A cover is needed over the battery on top of a drone. It comes off by hand, without tools, and also holds the pack down.

Datum: the top of the ledge on the tub below, on the tub's axis, angles anticlockwise with the rear at 90°. Above the ledge the tub's rim is 120.6 mm across and 8.4 mm high. It has three slots, cut in to radius 58.4, with a roof 3.9 mm up. They hold lugs 10° wide at 45, 135 and 270°, which enter 15° further anticlockwise. At 0 and 180° the tub has sprung beads of 2.5 mm radius, centred at radius 58.7.

The pack is a hexagon, 109 mm across its rounded corners, and its top is at 41.6 mm. A foam ring, 44 mm outside, 30 mm inside and 6 mm thick, should be squeezed to 4 mm on it. Warm air must get out to the rear, and rain should stay out. 120 a year.

One hand should press it on, turn it 15° and hear it click. I print it in PA12 powder, because inner lugs and hooded slots would need a costly mould for only 120 a year.

The brim is 126 mm across and bored to 121.2 mm, which leaves 0.3 mm round the tub's rim. Three lugs reach in to radius 58.8 and catch under the slots' roofs. Four flutes of 2.8 mm radius take the beads, one pair when locked and one when open, so both positions can be felt.

Above the brim a 2 mm shell closes over the pack, and its crown leans slightly aft. Inside, a ring-shaped boss ends 45.6 mm above the ledge. That is 4 mm over the pack, so the foam ring is squeezed by 2 mm whenever the dome is locked.

Three rows of four louvres face the rear. Hoods over the slots slope down as they go outward, so warm air leaves but falling rain runs off.

The model, in CadQuery:

```python
"""Dome, as it sits when locked. z = 0 is 53.6 mm below the top of the tub's ledge, on the tub's axis; the rear is +y."""

import math
import cadquery as cq

HUB_GAP = 20
UPPER_T = 1.5
UPPER_Z = HUB_GAP / 2
DECK_Z = UPPER_Z + UPPER_T
WALL, PLAY = 2, 0.3
GASKET_T = 4
GASKET_SQUEEZE = 1.3
HOOD_REACH = 5
HOOD_WALL = 1.5
CELL_L = 70
HOLDER_T = 2.5
TUB_Z = DECK_Z + GASKET_T - GASKET_SQUEEZE
TUB_TOP_Z = 62
PAD = (60, 90, 4)
PACK_Z = TUB_Z + WALL + PAD[2]
PACK_H = CELL_L + 2 * HOLDER_T
DOME_Z, DOME_D, DOME_BORE = 54, 126, 121.2
BRIM_H, DOME_SECTIONS = 10, 20
DOME = ((62, 60), (61, 77), (57.5, 95), (50, 109), (36, 118), (20, 121), (4, 122))  # radius, height
DOME_SHOULDER_Z, DOME_SHIFT = 95, 11  # above its shoulder the crown leans aft
DOME_PAD, DOME_PAD_SQUEEZE = (44, 30, 6), 2  # a foam ring that holds the pack down
LOUVRE_ANGLES, LOUVRE_SPAN, LOUVRE_ZS, LOUVRE_H = (60, 80, 100, 120), 16, (69, 78, 87), 4
BAYONET_ANGLES = (45, 135, 270)
BAYONET_SPAN = 10
BAYONET_TURN = 15
BAYONET_R = 58.8
BAYONET_H = 3.5
TONGUE_ANGLES = (0, 180)
BEAD_R = 2.5
BEAD_CATCH = 0.6
BEAD_AT = DOME_BORE / 2 + BEAD_CATCH - BEAD_R
MAIN_ANGLE = 90


def polar(radius, angle):
    return radius * math.cos(math.radians(angle)), radius * math.sin(math.radians(angle))


def turned(points):
    """A closed (radius, height) profile, to be revolved about z."""
    return cq.Workplane("XZ").polyline(points).close()


def sector(section, angle, span):
    """A (radius, height) section, swept about z through span degrees, with its middle at angle."""
    part = turned(section).revolve(span, (0, 0, 0), (0, 1, 0))
    return part.rotate((0, 0, 0), (0, 0, 1), angle - span / 2)


def between(inner, outer, low, high):
    return [(inner, low), (outer, low), (outer, high), (inner, high)]


def dome_body(inset):
    profile = cq.Workplane("XY").spline(DOME).val()
    sections = []
    for k in range(DOME_SECTIONS):
        at, way = profile.positionAt(k / (DOME_SECTIONS - 1)), profile.tangentAt(k / (DOME_SECTIONS - 1))
        aft = DOME_SHIFT * (max(at.y - DOME_SHOULDER_Z, 0) / (DOME[-1][1] - DOME_SHOULDER_Z)) ** 2
        height = at.y + inset * way.x - (inset / 2 if k == 0 else 0)
        sections.append(cq.Wire.makeCircle(at.x - inset * way.y, cq.Vector(0, aft, height), cq.Vector(0, 0, 1)))
    return cq.Workplane(obj=cq.Solid.makeLoft(sections))


def dome_radius(height):
    profile = cq.Workplane("XY").spline(DOME).val()
    low, high = 0.0, 1.0
    for _ in range(40):  # the profile rises all the way, so halve the span
        middle = (low + high) / 2
        if profile.positionAt(middle).y < height:
            low = middle
        else:
            high = middle
    return profile.positionAt((low + high) / 2).x


pad_seat = PACK_Z + PACK_H + DOME_PAD[2] - DOME_PAD_SQUEEZE
outer, inner = DOME_PAD[0] / 2, DOME_PAD[1] / 2
boss = turned([(inner, pad_seat), (outer, pad_seat), (outer, DOME[-1][1]), (outer - WALL, DOME[-1][1]), (outer - WALL, pad_seat + WALL), (inner, pad_seat + WALL)])
room = dome_body(WALL).cut(boss.revolve(360, (0, 0, 0), (0, 1, 0)))  # the boss that carries the pad

rim = cq.Workplane("XY", origin=(0, 0, DOME_Z))
flutes = [polar(BEAD_AT, angle - turn) for angle in TONGUE_ANGLES for turn in (0, BAYONET_TURN)]  # locked and open
dome = (
    rim.circle(DOME_D / 2)
    .extrude(BRIM_H)
    .faces(">Z")
    .edges()
    .chamfer(0.7)
    .union(dome_body(0))
    .cut(room)
    .cut(rim.circle(DOME_BORE / 2).extrude(TUB_TOP_Z - DOME_Z + 0.5))
    .cut(rim.pushPoints(flutes).circle(BEAD_R + PLAY).extrude(TUB_TOP_Z - DOME_Z))
)
for angle in BAYONET_ANGLES:
    dome = dome.union(sector(between(BAYONET_R, DOME_D / 2 - 1, DOME_Z, DOME_Z + BAYONET_H), angle, BAYONET_SPAN))
for z in LOUVRE_ZS:  # the pack's warm air leaves aft, under hoods
    top = z + LOUVRE_H
    r = dome_radius(top)
    hood = [(r - 1, top + 0.5), (r + HOOD_REACH - HOOD_WALL, z + 1), (r + HOOD_REACH - 0.5, z + 2.2), (r - 1, top + 2.4)]
    dome = dome.union(sector(hood, MAIN_ANGLE, LOUVRE_ANGLES[-1] - LOUVRE_ANGLES[0] + LOUVRE_SPAN + 4))
    for angle in LOUVRE_ANGLES:
        dome = dome.cut(sector([(r - 2 * WALL, z), (r + WALL, z), (r + WALL, z + 1.5), (r - 1, top), (r - 2 * WALL, top)], angle, LOUVRE_SPAN))

result = dome
```
